We need a lid for a folded sheet-metal case, 172 mm wide and 240 mm deep, that slides into a close bay, so nothing may stand above the lid's top face, 1 mm over its seat.

Take x from the centre, y from the case's front face and z from the seat. The seat is a ledge 10 mm wide along each side and 4 mm wide along the rear. The ledges have M3 threads at x ±80, y 74.5 and 230. There is no ledge at the front: a 1 mm front plate runs on 9 mm above the lid. It has countersunk M3 holes at x ±69, z -3.6, with its back at y 1. A fan's top lies at z -0.5, from x -36 to 4 and back to y 21. A circuit board stands behind the plate from y 6, its top at z -9.

People lean on the lid with 100 N. It must be earthed through its seat. 3,000 a year.

The lid has 1 mm of height, so it is one flat sheet of 1 mm electrogalvanised steel, DC01+ZE, punched and powder coated outside, with bare zinc on the seat for the earth. Between the ledges it spans 152 mm. For a strip as wide as the span, 100 N at the middle gives 3,800 N·mm on 25.3 mm³, about 150 MPa, so I wouldn't go thinner.

The same strip sags about 2.8 mm, and the free front edge sags more. With the bare sheet, a hand over the fan would therefore close the 0.5 mm gap and press the sheet onto the thin top of the fan's frame, above the blades. So I stick two hard pads underneath, 0.4 mm thick with their glue and 5 mm wide, from y 2 to 21 over the fan's two upper corners (x -36 to -31 and -1 to 4), so that the frame's sides take the load. They leave 0.1 mm for the lid to close. Between them the sheet sags only about 0.3 mm, less than the pads' 0.4 mm.

The front plate continues upward and offers no ledge. I fold two tabs down from the lid instead, 14 mm wide and 10 mm high, flat against the plate's back. Each has an extruded M3 collar, 2.1 mm long, for the screw through the plate. The tabs end 0.5 mm short of the side ledges and stay clear of the fan. Slots 2 mm wide beside each tab run past the bend, so that the sheet doesn't tear there.

The four holes above are countersunk for 5 mm heads, which end flush. The front edge keeps 0.2 mm from the plate.

CAD program (CadQuery, mm):

```python
"""Cover."""

import math

import cadquery as cq

T, BEND_R = 1, 0.5
BEND = T + BEND_R
WIDTH, DEPTH, HEIGHT = 172, 240, 43
WALL_H = HEIGHT - T
SEAM = 0.2
FLANGE = 10
LIP_X = WIDTH / 2 - FLANGE - 0.5  # where the rear flange and the cover's tabs end
RELIEF_W = 2
RELIEF_D = 2
TAB_W, TAB_H = 14, 10
COVER_SCREWS = [(x, y) for y in (74.5, 230) for x in (-80, 80)]
FRONT_SCREWS = [(-69, 38.4), (69, 38.4)]
M3 = 3
COLLAR_H = 1.1
CSK_HEAD, CSK_HOLE = 5, 3.6

tabs = [s * (LIP_X - TAB_W / 2) for s in (-1, 1)]

# the sheet, cut back at the tabs, with a relief slot on each side of them;
# the two stick-on pads under it, over the fan's upper corners, aren't drawn
notches = (
    cq.Workplane("XY")
    .pushPoints([(x, T) for x in tabs])
    .rect(TAB_W + RELIEF_W, 2 * BEND)
    .extrude(T)
)
reliefs = (
    cq.Workplane("XY")
    .pushPoints([(x + s * (TAB_W + RELIEF_W) / 2, T) for x in tabs for s in (-1, 1)])
    .slot2D(2 * RELIEF_D, RELIEF_W, 90)
    .extrude(T)
)
cover = (
    cq.Workplane("XY")
    .box(WIDTH, DEPTH - T - SEAM, T, centered=(True, False, False))
    .translate((0, T + SEAM, 0))
    .cut(notches)
    .cut(reliefs)
)

# the tabs, bent down from the sheet
bend_y, bend_z = T + BEND, -BEND_R
c45 = math.sqrt(0.5)
for x in tabs:
    tab = (
        cq.Workplane("YZ", origin=(x, 0, 0))
        .moveTo(T, T - TAB_H)
        .lineTo(2 * T, T - TAB_H)
        .lineTo(2 * T, bend_z)
        .threePointArc((bend_y - BEND_R * c45, bend_z + BEND_R * c45), (bend_y, 0))
        .lineTo(bend_y, T)
        .threePointArc((bend_y - BEND * c45, bend_z + BEND * c45), (T, bend_z))
        .close()
        .extrude(TAB_W / 2, both=True)
    )
    cover = cover.union(tab)

# extruded M3 collars behind the tabs
collars = cq.Workplane("XZ", origin=(0, T, -WALL_H)).pushPoints(FRONT_SCREWS)
cover = cover.union(collars.circle((M3 + T) / 2).extrude(-(T + COLLAR_H)))
# the punch rounds its mouth, which clears the foot of the screw's cone
cover = cover.cut(collars.circle(M3 / 2).extrude(-(T + COLLAR_H)))

result = (
    cover.copyWorkplane(cq.Workplane("XY", origin=(0, 0, T)))
    .pushPoints(COVER_SCREWS)
    .cskHole(CSK_HOLE, CSK_HEAD, 90)
)
```
